If the lift chain of a wrapping robot breaks, a sprung pawl on the carriage must find a hold in the mast. This part is the row of holds.

- It lies against the mast's steel side wall, 3 mm thick. Heights are from the floor.
- The pawl's tooth is 7.94 mm thick and about 13 mm tall where it enters. Idle, its tip passes 12 mm from the wall; thrown out, it comes within 0.3 mm of it.
- Over the carriage's travel, the thrown tooth's tip lies between 179 and 1,779 mm high.
- The holds must repeat at least every 30 mm.
- Arrest load: 14 kN downward on one hold, estimated.
- Room: 40 mm wide along the wall.
- Never touched in normal running. Indoors. 300 a year.

A flat strip with windows gives holds at short intervals and leaves the idle tooth free. I laser it from 6.35 mm S235, 28 mm wide, from 140 to 1,815 mm high, and weld it to the mast. It needs no bends. The idle tooth passes 5.6 mm in front of it.

The windows are 14 mm wide for the 7.94 mm tooth and 16 mm high for its 13 mm, at a pitch of 25 mm. That leaves rungs 9 mm tall. A rung shears at both ends, over 2 x 9 x 6.35 = 114 mm², so 14 kN gives 122 MPa. S235 yields in shear near 136 MPa, and bending comes on top, so a rung will yield a little. After an arrest the strip has to be inspected. A closer pitch would shorten the drop but thin the rungs.

The part in build123d (millimetres):

```python
"""Catch ladder. The fall catch drops into the nearest of its windows."""

import math
from build123d import *

def sin(degrees):
    return math.sin(math.radians(degrees))


def tan(degrees):
    return math.tan(math.radians(degrees))


def outline(corners):
    """A face inside corners (x, y) or (x, y, radius)."""
    points = [Vector(c[0], c[1]) for c in corners]
    edges, ends = [], []
    for k, (corner, point) in enumerate(zip(corners, points)):
        radius = corner[2] if len(corner) > 2 else 0
        back, on = (points[k - 1] - point).normalized(), (points[(k + 1) % len(points)] - point).normalized()
        half = back.get_angle(on) / 2
        ends.append((point + back * (radius / tan(half)), point + on * (radius / tan(half))))
        if radius:
            edges.append(Edge.make_three_point_arc(ends[-1][0], point + (back + on).normalized() * (radius / sin(half) - radius), ends[-1][1]))
    edges += [Edge.make_line(a[1], b[0]) for a, b in zip(ends, ends[1:] + ends[:1]) if (a[1] - b[0]).length > 1e-6]
    face = Face(Wire(edges))
    return face if face.normal_at().Z > 0 else -face


def rect(x0, y0, x1, y1, radius=0):
    return outline([(x0, y0, radius), (x1, y0, radius), (x1, y1, radius), (x0, y1, radius)])


def along(y):
    """The plane at y, with X to the right and Z up; it extrudes toward -y."""
    return Plane.XZ.offset(-y)


HEAVY = 6.35
LADDER_Z, LADDER_W, RUNG_PITCH, RUNG_GAP, RUNG_SPAN = (140, 1815), 28, 25, 16, 14

low, high = LADDER_Z
with BuildPart() as ladder:
    extrude(along(0) * rect(-LADDER_W / 2, low, LADDER_W / 2, high, 2), HEAVY)
    extrude([along(0) * rect(-RUNG_SPAN / 2, z, RUNG_SPAN / 2, z + RUNG_GAP, 1.5) for z in range(low + 12, high - RUNG_PITCH, RUNG_PITCH)], HEAVY, mode=Mode.SUBTRACT)

result = ladder.part
```
